The root segment of a robot thumb needs an upper cover that a technician can take off without tools to reach a spring and link. Positions are s along the thumb from its swing axis, w across from its middle plane and z from the wrist's end face. The cover meets a lower shell, 1.3 mm thick and about 25 mm wide, along a stepped seam through s/z 5/59.2, 42.5/55.4, 48.5/58.8 and 64/56.8. It may reach from s 10 to 62 and up to z 70; at the rear it must pass the edge of the palm as the thumb lifts. For that it stays ahead of a slanting plane, which runs through s/z 6/50 and 22/71 at w 0 and lies 0.2 mm farther forward for each millimetre toward the back of the hand. In front, the next segment's shell, whose rear edge runs from s/z 62.2/54 to 66.3/63, swings up to 47° toward the cover round s 63, z 55.3, and must not touch it. Inside, the bone has two flat wings, s 27.5 to 32.5, z 52 to 54, reaching 10.8 mm to each side, which can carry it. Near them the spring and link keep within 3.9 mm of the middle plane, and the shell's screw bosses, 4.6 mm across, stand under them at s 30, w ±8.6. It bears only handling loads. We need 120 a year.

A thin curved cover with clips, 120 a year, is printed in PA12 powder and painted. The wall is 1.3 mm, like the lower shell's, and both are cut from the same outer form, so the outside runs on smoothly over the seam.

Four hooks reach down past the bone's wings, two to each side of the middle plane, at w ±5.5. They are 1.6 mm thick, and their barbs catch 0.6 mm under the wings. The barbs slope below, to snap on, and at 45° above, so that a nail under the open rear edge lifts the cover off. The hooks hold it to the bone, not to the thin shell.

Hooks near one place wouldn't keep a long seam in line, so four tabs, two on each side at s 24 and 40, reach inside the lower shell and hold the edges flush.

The upper rear corner is cut off flat and slightly askew, which lets it pass the palm's edge.

CAD program (build123d, mm):

```python
"""Thumb cover. The hooks' backs slope at 45 degrees: a nail under the open rear edge lifts the cover off."""

import functools
import math
from build123d import *

GAP, BOND = 0.2, 0.1  # play of printed covers, and the glue line or seat that they lie on
WING_S = 30
WING_Z = 52
WING_L = 5
THUMB_ROWS = [(8, 11.6, 35.5, 68), (20, 12.6, 34.7, 67.7), (33, 13, 33.5, 66.3), (45, 12.8, 32.7, 64.4), (57, 12.1, 33, 61.2), (68, 11.4, 34, 58.8),
              (78, 10.7, 34.5, 57.2), (88, 10, 33.6, 54.7)]
THUMB_FULL, THUMB_WALL = 2.7, 1.3
ROOT_SHELL = [(10.5, 30), (57.5, 30), (60.3, 43), (61.2, 53), (59.3, 63), (59.3, 71), (22, 71), (13.5, 64.5), (10.5, 58.7)]
ROOT_RELIEF, ROOT_RELIEF_SKEW = [(0, 50), (6, 50), (22, 71), (0, 71)], 0.2  # the rear corner that passes the palm's edge as the spread thumb lifts is cut off flat
THUMB_SEAM = [(5, 59.2), (42.5, 55.4), (48.5, 58.8), (64, 56.8)]
COVER_TABS = [(24, 10.7, 55), (40, 10.9, 53.5)]  # s, w of the outer face, z of the tip
BARB = 0.6


def outline(plane, corners):
    """A face through corners (u, v) or (u, v, corner radius)."""
    with BuildSketch(plane) as sketch:
        Polygon(*[c[:2] for c in corners], align=None)
        for u, v, radius in (c for c in corners if len(c) > 2 and c[2]):
            fillet(sketch.vertices().sort_by_distance((u, v))[0], radius)
    return sketch.sketch


def window(plane, u0, u1, v0, v1, radius=0):
    return outline(plane, [(u0, v0, radius), (u1, v0, radius), (u1, v1, radius), (u0, v1, radius)])


def oval(plane, half, low, high, full):
    """A section between an ellipse (full 2) and a rectangle."""
    turns = [math.radians(a) for a in range(90, 450, 15)]
    reach = [(abs(math.cos(t)) ** full + abs(math.sin(t)) ** full) ** (-1 / full) for t in turns]
    points = [plane.from_local_coords((half * r * math.cos(t), (high + low + (high - low) * r * math.sin(t)) / 2)) for t, r in zip(turns, reach)]
    return Face(Wire([Edge.make_spline(points, periodic=True, parameters=list(range(len(points) + 1)))]))


def at_y(y):
    """The plane across y with x and z as its axes; it extrudes toward -y."""
    return Plane.XZ.offset(-y)


def row_at(rows, z):
    """The sizes between two rows, on curves that never overshoot them."""
    rates = [[(v - u) / (b[0] - a[0]) for u, v in zip(a, b)] for a, b in zip(rows, rows[1:])]
    slopes = [rates[0], *([2 * p * q / (p + q) if p * q > 0 else 0 for p, q in zip(a, b)] for a, b in zip(rates, rates[1:])), rates[-1]]
    k = max(i for i, row in enumerate(rows[:-1]) if row[0] <= z)
    h = rows[k + 1][0] - rows[k][0]
    t = (z - rows[k][0]) / h
    return [(1 + 2 * t) * (1 - t) ** 2 * a + t * (1 - t) ** 2 * h * p + t * t * (3 - 2 * t) * b + t * t * (t - 1) * h * q
            for a, b, p, q in zip(rows[k], rows[k + 1], slopes[k], slopes[k + 1])]


def thumb_loft(rows, inset):
    planes = [Plane((s, 0, 0), x_dir=(0, -1, 0), z_dir=(1, 0, 0)) for s, *_ in rows]
    return Solid.make_loft([oval(plane, half - inset, inset - top, -bottom - inset, THUMB_FULL).outer_wire() for plane, (_, half, bottom, top) in zip(planes, rows)])


@functools.cache
def thumb_body(inset=0):
    return thumb_loft([row_at(THUMB_ROWS, s) for s in range(THUMB_ROWS[0][0], THUMB_ROWS[-1][0] + 1, 5)], inset)


def across_thumb(corners, skew=0):
    return Solid.extrude(outline(at_y(-30), [(s - 30 * skew, z) for s, z in corners]).face(), (60 * skew, 60, 0))


def thumb_root_half(far):
    """The root's shell on one side of the stepped seam."""
    side = across_thumb([*THUMB_SEAM, (THUMB_SEAM[-1][0], far), (THUMB_SEAM[0][0], far)]) & across_thumb(ROOT_SHELL)
    return (thumb_body() & (side - across_thumb(ROOT_RELIEF, ROOT_RELIEF_SKEW))) - thumb_body(THUMB_WALL)


face, edge = WING_L / 2 + GAP, WING_Z - BOND
hook = [(face, 70), (face + 1.6, 70), (face + 1.6, edge - 2.3), (face, edge - 2.3), (WING_L / 2 - BARB, edge - BARB - 0.3), (WING_L / 2 - BARB, edge - BARB), (face, edge + GAP)]
with BuildPart() as hooks:  # four hooks snap under the root bone's wings, and four tabs reach into the shell
    for side in (-1, 1):
        for w in (-5.5, 5.5):
            extrude(outline(at_y(w), [(WING_S + side * s, z) for s, z in hook]), 1.2, both=True)
        for s, w, z in COVER_TABS:
            extrude(window(Plane.YZ.offset(s), side * (w - 1.2), side * w, z, 70), 2, both=True)
    add(thumb_body(THUMB_WALL / 2), mode=Mode.INTERSECT)
with BuildPart() as cover:
    add(thumb_root_half(75))
    add(hooks.part)

result = cover.part
```
